- The pivot on which a robot's wrist hangs from its forearm.
- Datum: the forearm's middle plane. The forearm's end has two 60 mm lands, between 40 and 85 mm on each side.
- Outside it come spacers and two 30212 taper roller bearings with 60 mm bore. Their inner rings' outer ends are 127.75 mm from the datum on each side.
- The whole stack must be clamped endwise and locked. Standard M60 x 2 lock nuts (11 mm high) and tab washers (1.5 mm thick, 8 mm tab) are in stock.
- Closed caps leave 144 mm on each side, inside a 110 mm bore.
- Load: up to about 16 kN on one bearing, from weight, levelling rod and a fast swing together.
- Must go in by hand from one side.
- Need: 100 a year.

One headed shaft and one nut clamp everything, so it goes in from one side and leaves one end to lock.

It is turned from 42CrMo4 between chuck and centre, which keeps both bearing seats in line. The long diameter is 59.98 mm, so it slides by hand through forearm, spacers and inner rings. The clamp then holds the rings by friction; the 0.02 mm of play round the shaft stays. Bending is slight. A 30212 carries its load about 2 mm inside its inner ring's outer end, 41 mm beyond the forearm's land: 16 kN on that lever, over 21,200 mm³, is 31 MPa.

The head is 78 mm across and 12.25 mm thick. It bears on one inner ring and ends 4 mm short of its cap. At the other end an M60 x 2 thread starts just inside the second ring's face, so the nut can always press home. The shaft ends 2 mm short of that cap. A slot 8 mm wide and 3 mm deep takes the washer's tab.

With a round, smooth head the shaft could turn with the nut as that is tightened. So the head's outer face has two opposite holes for a pin spanner, 8 mm across and 10 mm deep, on a 50 mm circle. The head lies 10 mm inside the wrist housing's end, so the spanner's pins must be at least 20 mm long to reach the holes' floor.

The part in CadQuery (millimetres):

```python
"""Wrist shaft. z = 0 is the head's outer face, 140 mm from the forearm's middle plane; z runs toward the nut."""

import cadquery as cq

LEAD = 1
CONE_PLAY = 0.02                    # off a shaft under its cones, which slide on by hand and are clamped endwise
HEAD, SEAT, THREAD = (78, 12.25), (60 - CONE_PLAY, 264), (60, 282)  # diameter, up to z
TAB_WIDTH = 8
TAB_SLOT = 2.5 + 0.5
SPANNER_HOLE, SPANNER_CIRCLE = (8, 10), 50  # diameter and depth; two in the head's face, to hold the shaft while its nut is tightened

head_r, head_top = HEAD[0] / 2, HEAD[1]
seat_r, seat_top = SEAT[0] / 2, SEAT[1]
thread_r, length = THREAD[0] / 2, THREAD[1]

# A half section (r, z) revolved about z, with a chamfer on each edge that stands out.
shaft = (
    cq.Workplane("XZ")
    .polyline([
        (0, 0),
        (head_r - LEAD, 0),
        (head_r, LEAD),
        (head_r, head_top - LEAD),
        (head_r - LEAD, head_top),
        (seat_r, head_top),
        (seat_r, seat_top),
        (thread_r, seat_top),
        (thread_r, length - LEAD),
        (thread_r - LEAD, length),
        (0, length),
    ])
    .close()
    .revolve(360, (0, 0, 0), (0, 1, 0))
)

# The slot for a tab washer, along the thread at a shaft's end.
tab_slot = (
    cq.Workplane("YZ", origin=(thread_r - TAB_SLOT, 0, length))
    .slot2D(2 * (length - seat_top + TAB_WIDTH / 2), TAB_WIDTH, 90)
    .extrude(TAB_SLOT + 1)
)

spanner_holes = (
    cq.Workplane("XY")
    .pushPoints([(SPANNER_CIRCLE / 2, 0), (-SPANNER_CIRCLE / 2, 0)])
    .circle(SPANNER_HOLE[0] / 2)
    .extrude(SPANNER_HOLE[1])
)

result = shaft.cut(tab_slot).cut(spanner_holes)
```
